Touch protection (IP20, V-0) for two M5 meter terminals on top of a transformer. Fitters remove it with a screwdriver.

Datum: the centre of the flat plinth it stands on, 58 mm long in x and 31 mm in y. The terminals are at x ±21. Their bare plates are 10 mm wide and reach y ±8.25; with two lugs fitted, the screw heads top out at z 9. Insulated lugs up to 7 mm across leave to the front or the rear. Now and then a bare-ended insulated wire leaves at an end instead.

An M3 square nut, 1.8 mm thick, is captive at the centre, 1.4 mm below the plinth's surface. Holes of 2.8 mm at x ±8 are there for location. Stay below z 20. 100,000 a year.

Two hoods and a sunken middle follow what is underneath. The hoods rise to 11.7 mm with 1.4 mm walls, so 10.3 mm is clear over screw heads at 9. In the middle an 8 mm post stands directly on the plinth and takes the clamping force, so the hoods are not bent. An M3 x 12 screw on the post reaches 4 mm down, right through the nut, and its head stays below the hoods.

Arches 7.7 wide and 7.8 high, front and rear, pass the lugs but no finger; the plates end 7 mm inside. They open at the rim, so the V-0 PC-ABS moulding draws straight up without slides. The end openings are closed by knock-outs between 0.4 mm webs. Two 2.5 mm pegs keep the cover square.

The weak spot is the end rim, whose outer edge is only about 3 mm from a plate. That is acceptable for a low-voltage meter circuit.

The model, in build123d:

```python
"""Terminal cover."""

from math import radians, tan
from build123d import *

DRAFT, BORE_DRAFT = 1, 0.5
PLINTH_DEPTH = 15.5
TERMINAL_X = 21
PEG_D, PEG_H, PEG_X = 2.5, 1.5, 8
COVER_W, COVER_D, COVER_H, COVER_EDGE_R = 58.5, 2 * PLINTH_DEPTH, 11.7, 1
HOOD_R, HOOD_SLOPE = 3, 14
WELL_W, WELL_RIM = 23, 9
LUG_ARCH = (7.7, 7.8)  # passes an insulated lug for up to 6 mm2
END_ARCH, KNOCKOUT_W, KNOCKOUT_WEB = (5, 7.8), 3, 0.4  # broken out only for an insulated wire without a lug
COVER_WALL, POST_D, POST_H = 1.4, 6, 8
M3_HOLE = 3.4
SIDES = (-1, 1)
STANDING = (Align.CENTER, Align.MIN)


def cover_outside():
    """The cover before its hoods are hollowed; the rim is at z = 0."""
    lean = COVER_H * tan(radians(DRAFT))
    hood_x = WELL_W / 2 + (COVER_H - WELL_RIM) * tan(radians(HOOD_SLOPE))
    with BuildPart() as cover:
        with BuildSketch(Plane.XZ) as front:
            Polygon((0, 0), (COVER_W / 2, 0), (COVER_W / 2 - lean, COVER_H), (hood_x, COVER_H),
                    (WELL_W / 2, WELL_RIM), (0, WELL_RIM), align=None)
            fillet(front.vertices().group_by(Axis.Y)[-1], HOOD_R)
            mirror(about=Plane.YZ)
        extrude(amount=COVER_D, both=True)
        with BuildSketch(Plane.YZ):
            Trapezoid(COVER_D, 2 * COVER_H, 90 - DRAFT, align=STANDING)
        extrude(amount=COVER_W, both=True, mode=Mode.INTERSECT)
        fillet([e for e in cover.edges() if abs(e.center().Y) > 1 and e.center().Z > 1], COVER_EDGE_R)
        # Sunken middle, with the screw's post
        with BuildSketch(Plane.XY.offset(WELL_RIM).reverse()):
            Rectangle(WELL_W, COVER_D - 2 * COVER_WALL)
        extrude(amount=WELL_RIM - COVER_WALL, taper=DRAFT, mode=Mode.SUBTRACT)
        with BuildSketch():
            Circle(POST_D / 2)
        extrude(amount=POST_H, taper=DRAFT)
    return cover.part


def arch_outline(width, height):
    r, spring = width / 2, height - width / 2
    foot = r + spring * tan(radians(DRAFT))
    with BuildSketch() as outline:
        with BuildLine():
            Polyline((-r, spring), (-foot, 0), (foot, 0), (r, spring))
            ThreePointArc((r, spring), (0, height), (-r, spring))
        make_face()
    return outline.sketch


with BuildPart() as hoods:
    with BuildSketch():
        with GridLocations((COVER_W + WELL_W) / 2, 0, 2, 1):
            Rectangle((COVER_W - WELL_W) / 2 - 2 * COVER_WALL, COVER_D - 2 * COVER_WALL)
    extrude(amount=COVER_H - COVER_WALL, taper=DRAFT)
    fillet(hoods.edges().group_by(Axis.Z)[-1].group_by(SortBy.LENGTH)[-1], HOOD_R - COVER_WALL)
with BuildPart() as cover:
    add(cover_outside())
    add(hoods.part, mode=Mode.SUBTRACT)
    with BuildSketch(Plane.XZ):
        with GridLocations(2 * TERMINAL_X, 0, 2, 1):
            add(arch_outline(*LUG_ARCH))
    extrude(amount=COVER_D, both=True, mode=Mode.SUBTRACT)
    # The openings in the ends are shut by knock-outs, each between two thin webs
    for side in SIDES:
        skin = Plane((side * (COVER_W / 2 - KNOCKOUT_WEB), 0, 0), x_dir=(0, side, 0), z_dir=(side, 0, tan(radians(DRAFT))))
        with BuildSketch(skin):
            add(arch_outline(*END_ARCH))
            Trapezoid(KNOCKOUT_W, COVER_H, 90 + DRAFT, align=STANDING, mode=Mode.SUBTRACT)
        extrude(amount=-COVER_WALL, mode=Mode.SUBTRACT)
    with BuildSketch():
        Circle(M3_HOLE / 2)
    extrude(amount=COVER_H, taper=BORE_DRAFT, mode=Mode.SUBTRACT)
    # Pegs keep it square on the plinth
    with BuildSketch():
        with GridLocations(2 * PEG_X, 0, 2, 1):
            Circle(PEG_D / 2)
    extrude(amount=-PEG_H)

result = cover.part
```
